- Bearing for the outer joint of a prosthetic thumb, one in each cheek of a printed plastic fork; 200 a year.
- Datum: the thumb's middle plane. Each cheek spans 9.8 to 11.7 mm from it, and ends in a round of 5.6 mm radius about the joint.
- A 3 mm steel pin, 24 mm long and centred, turns in both bearings.
- The aluminium piece on the pin reaches 9.5 mm to each side, and must not rub on the plastic.
- Worst load: about 190 N on one cheek, along the thumb, when the tip is pushed with 40 N.
- Slow swings of some 50°, hand-greased, with some dust.

Run straight in the plastic, the pin would press it with 190 / (3 × 1.9) = 33 MPa and wear the hole oval. A bronze sleeve 4.95 mm across lowers that to 20 MPa and leaves 3.1 mm of plastic round a 5 mm hole.

It is 2.4 mm long, more than the cheek's thickness. The inner end stands 0.2 mm proud, at 9.6 mm from the middle, so the aluminium runs on bronze with 0.1 mm of play and never touches the fork. The outer end lies flush with the pin's end at 12 mm.

The bore is 3.07 mm for a free fit; its pressure is 190 / (3 × 2.4) = 26 MPa, which phosphor bronze takes at this slow swing. A press fit could split the printed layers, so the sleeve has 0.05 mm of room for glue. It is turned and parted from bar, with a 0.2 mm chamfer.

CAD program (CadQuery, mm):

```python
"""Cheek bush. Its inner end is at z = 0, 9.6 mm from the thumb's middle plane; z runs outward."""

import cadquery as cq

PIVOT_RUN = 3.07
CHEEK_BUSH = (5, 2.4)
SLIP_FIT = 0.05

result = (
    cq.Workplane("XY")
    .circle((CHEEK_BUSH[0] - SLIP_FIT) / 2)
    .circle(PIVOT_RUN / 2)
    .extrude(CHEEK_BUSH[1])
    .faces(">Z")
    .edges(cq.selectors.RadiusNthSelector(-1))
    .chamfer(0.2)
)
```
